Design the long shaft that carries a wafer blade out of a vacuum chamber; 12 a year. It slides 900 mm, on edge, with four flat tracks at 45°.

Ball bearings touch all four tracks, and stand 19.05 apart across the shaft. On one track two run side by side, 13 wide overall. The shaft passes a 20 mm square opening with 2.8 corner radii.

End plugs are welded in, each bored through so that no air is trapped behind it. Their spigots are 14.48 across and 12 long, their shoulders 1110 apart; keep them true to the tracks. A 3 mm cross pin, 28 long, is the front stop: it must meet a fixed face after 908 of travel. At home that face is 44.8 behind the shaft's front end.

At full reach, blade, clamp and wafer, 0.9 kg together, are centred about 540 ahead of the last rollers. Those stand 554 ahead of the shaft's front end at home; until it reaches them, the shaft hangs from the ball bearings, which are about 10 behind that end at home. Droop and weight matter. Vacuum to 1e-6 mbar, bake at 100 °C.

Droop decides the section, not strength. Bending is worst just before the shaft reaches the last rollers: 9 N x 760 mm from the load and 7 N x 280 mm from the shaft itself make 8800 N mm, which on a modulus of about 600 mm³ is only 15 MPa. A hollow square keeps some 70% of a solid bar's stiffness at under half its weight, 1.4 kg here.

So the shaft starts as drawn 304L tube, 20 x 20 x 3, sawn a little long. Its four faces are ground to 19.05 across, because drawn faces are not true enough for bearings. The tube's 5 mm corners leave tracks 14.2 wide, enough for the pair of bearings, which spans 13. The same corners clear those of the square opening.

Each end is bored 14.5 to H7, true to the ground tracks, since the tube's inside is not. In the same setting it is faced square, to 1110 overall, because a sawn end would tilt the plug's shoulder. The bore is 13 deep, so the 12 mm spigot stops on its shoulder, not on the bottom.

The cross pin's hole is 44.8 + 908 + 1.5 = 954.3 from the front end, and 2.98 across for a press fit.

CAD program (FreeCAD, mm):

```python
"""Square shaft, along z from its front end at z = 0.

The tracks are drawn square to x and y; in use the shaft is turned by 45 degrees about z.
"""

import FreeCAD as App
import Part
from FreeCAD import Vector

DOWEL_PRESS = 0.02
BODY_L = 594
STROKE = 900
OVERRUN = 8
CF_FLOOR = 1.2
BEARING_FLANGE_T = 16
SHAFT_TUBE, SHAFT_WALL, SHAFT_R = 20, 3, 5
SHAFT = 19.05  # across the tracks
SHAFT_Y = 564
SHAFT_L = 1110
PLUG_SEAT_D, PLUG_SEAT_L = 14.5, 13  # bored in each end, true to the tracks
SHAFT_PIN_D = 3
SHAFT_PIN_AT = BODY_L + BEARING_FLANGE_T - CF_FLOOR + STROKE + OVERRUN + SHAFT_PIN_D / 2 - SHAFT_Y


def square_bar(width):
    return Part.makeBox(width, width, SHAFT_L, Vector(-width / 2, -width / 2, 0))


def rounded_bar(width, radius):
    bar = square_bar(width)
    corners = [e for e in bar.Edges if abs(e.Length - SHAFT_L) < 1e-6]
    return bar.makeFillet(radius, corners)


inside = SHAFT_TUBE - 2 * SHAFT_WALL
shaft = rounded_bar(SHAFT_TUBE, SHAFT_R).common(square_bar(SHAFT))
shaft = shaft.cut(rounded_bar(inside, SHAFT_R - SHAFT_WALL))

for z in (0, SHAFT_L - PLUG_SEAT_L):
    shaft = shaft.cut(Part.makeCylinder(PLUG_SEAT_D / 2, PLUG_SEAT_L, Vector(0, 0, z)))

shaft_pin = Part.makeCylinder(
    (SHAFT_PIN_D - DOWEL_PRESS) / 2,
    SHAFT_TUBE,
    Vector(-SHAFT_TUBE / 2, 0, SHAFT_PIN_AT),
    Vector(1, 0, 0),
)
shaft = shaft.cut(shaft_pin)

result = shaft.removeSplitter()
Part.show(result)
```
